Please design the bottom member of a padded footboard's frame. It passes the bed's weight from the uprights to two plastic feet.

Datum: mid-length, with x along the member.
- Feet: centred at x = ±670, in the middle of the 44 mm deep frame. Each has an M6 bolt coming up into a tee nut (barrel 7.7 mm) on top of the member. Two pegs, 9.5 mm across and 8 mm tall, stand 16 mm either side of the bolt. A 1 mm cover lies between foot and member.
- Uprights stand on top, 44 mm above the underside. The two that carry the load are centred over the feet, and each is bored 20 mm wide and 8 mm deep from below to clear the tee nut and the bolt's end.
- Face board in front, held by 4 mm screws at x = ±190 and ±570, reaching 26 mm in.
- The cover starts to curve round the bottom corners at x = ±707.

Worst load is about 1,600 N down through one foot. Dry bedroom. 3,000 a year.

The load goes straight from upright to foot, so this is mainly a block in compression with accurate holes. I use planed pine, sawn to length and drilled in a jig. The section is 44 x 44 mm, filling the frame's depth and the height under the uprights. The length is 1,414 mm, which ends the wood exactly where the cover begins to curve.

At each foot an 8 mm hole runs right through for the nut's barrel. The peg holes are 10.5 mm, giving the pegs 1 mm of play, and 8 mm deep. The cover takes up 1 mm of each peg, so the pegs can't bottom before the foot seats. Between bolt hole and peg hole 6.75 mm of wood remains.

Four 2.8 mm pilots, 28 mm deep, take the face board's screws with 2 mm to spare. The long edges are rounded to 3 mm so that they don't cut the cover.

The model, in CadQuery:

```python
"""Footboard sill, lying on its back at z = 0: its underside looks toward -y, and the face board lies on its +z face."""

import cadquery as cq

WIDTH = 1440
POST_X = 670  # centre line of the feet and of the uprights over them
SKIN = 1
FOAM = 6
EASE, ARRIS = 6, 3  # radii on boards and on framing timber
PADDING = SKIN + FOAM
EDGE_R = EASE + PADDING
FRAME_D = 44
SILL_W = 44
FOOT_SILL_L = WIDTH - 2 * EDGE_R
BATTEN_PATTERN = (4, 380)  # count and pitch of a member's screws
PEG_H = 8
PEG_X = 16
PEG_HOLE = 10.5
PILOT = 2.8
DEEP_PILOT_DEPTH = 28
M6_NUT_HOLE = 8
SIDES = (-1, 1)

SILL_BOLTS = [(s * POST_X, FRAME_D / 2) for s in SIDES]
SILL_PEGS = [(x + s * PEG_X, z) for x, z in SILL_BOLTS for s in SIDES]


def top(z):
    return cq.Workplane("XY", origin=(0, 0, z))


def edge_face(y):
    """The face at y that looks toward -y; its points are (x, z)."""
    return cq.Workplane("XZ", origin=(0, y, 0))


def timber(length, width, depth, radius=ARRIS):
    """Planed wood with eased edges, along x, lying on z = 0."""
    return (
        cq.Workplane("XY")
        .box(length, width, depth, centered=(True, True, False))
        .edges("|X")
        .fillet(radius)
    )


def member(length, width, pattern):
    count, pitch = pattern
    return (
        timber(length, width, FRAME_D)
        .copyWorkplane(top(FRAME_D))
        .rarray(pitch, 1, count, 1)
        .hole(PILOT, DEEP_PILOT_DEPTH)
    )


sill = (
    member(FOOT_SILL_L, SILL_W, BATTEN_PATTERN)
    .copyWorkplane(edge_face(-SILL_W / 2))
    .pushPoints(SILL_BOLTS)
    .hole(M6_NUT_HOLE)
    .copyWorkplane(edge_face(-SILL_W / 2))
    .pushPoints(SILL_PEGS)
    .hole(PEG_HOLE, PEG_H)
)

result = sill
```
